A drone's landing leg is held between two plates by two M4 bolts. One is tightened by a hand knob on the far side, where nobody can hold the bolt's head at the same time. This part keeps that head from turning.

- Both bolts pass through the same flat plate, 25 mm apart.
- Knob bolt: hexagon head, 7 mm across flats and 2.8 mm high, resting on the plate.
- Second bolt: socket head, 7 mm in diameter, tightened with a key. It has up to 3 mm of length to spare.
- Hand torque: up to 1 N m.
- The knob bolt is 48 mm from the leg's pivot, and the second bolt 73 mm, in line with it. Stay 40 mm from the pivot, where another part swings past.
- Outdoors; 120 a year.

The second bolt is a ready anchor, so a flat link between the two is enough. I cut it by laser from 2 mm 6061 sheet; it needs no bending or threads.

At one end a hexagonal hole, 7.3 mm across flats, drops over the knob bolt's head. With 0.3 mm of play the head turns less than 5° before its corners catch. The sheet is thinner than the 2.8 mm head, so the bolt still clamps the plate directly. At the other end, a 4.2 mm hole goes under the second bolt's head, which holds the keeper down. At 1 N m that bolt takes 1 N m / 25 mm = 40 N.

The outline is a 12 mm wide slot shape, 37 mm long. Its round end comes to 42 mm from the pivot and so stays clear of the part that swings past. The hexagon leaves about 1.8 mm of metal at its corners.

CAD program (build123d, mm):

```python
"""Bolt keeper. Lies under the leg bolt's head, and keeps the hexagon head of the knob's bolt from turning.

The origin is on the knob bolt's axis, at the plate's face, and +x points away from the leg's pivot."""

from build123d import *

CLEAR = {2: 2.4, 3: 3.4, 4: 4.2}
KNOB_S, BOLT_S = 48, 73
KEEPER_W, KEEPER_T, KEEPER_FLATS = 12, 2, 7.3

with BuildPart() as keeper:
    with BuildSketch():
        with Locations(((BOLT_S - KNOB_S) / 2, 0)):
            SlotCenterToCenter(BOLT_S - KNOB_S, KEEPER_W)
        RegularPolygon(KEEPER_FLATS / 2, 6, major_radius=False, mode=Mode.SUBTRACT)
    extrude(amount=KEEPER_T)
    with Locations((BOLT_S - KNOB_S, 0)):
        Hole(CLEAR[4] / 2)

result = keeper.part
```
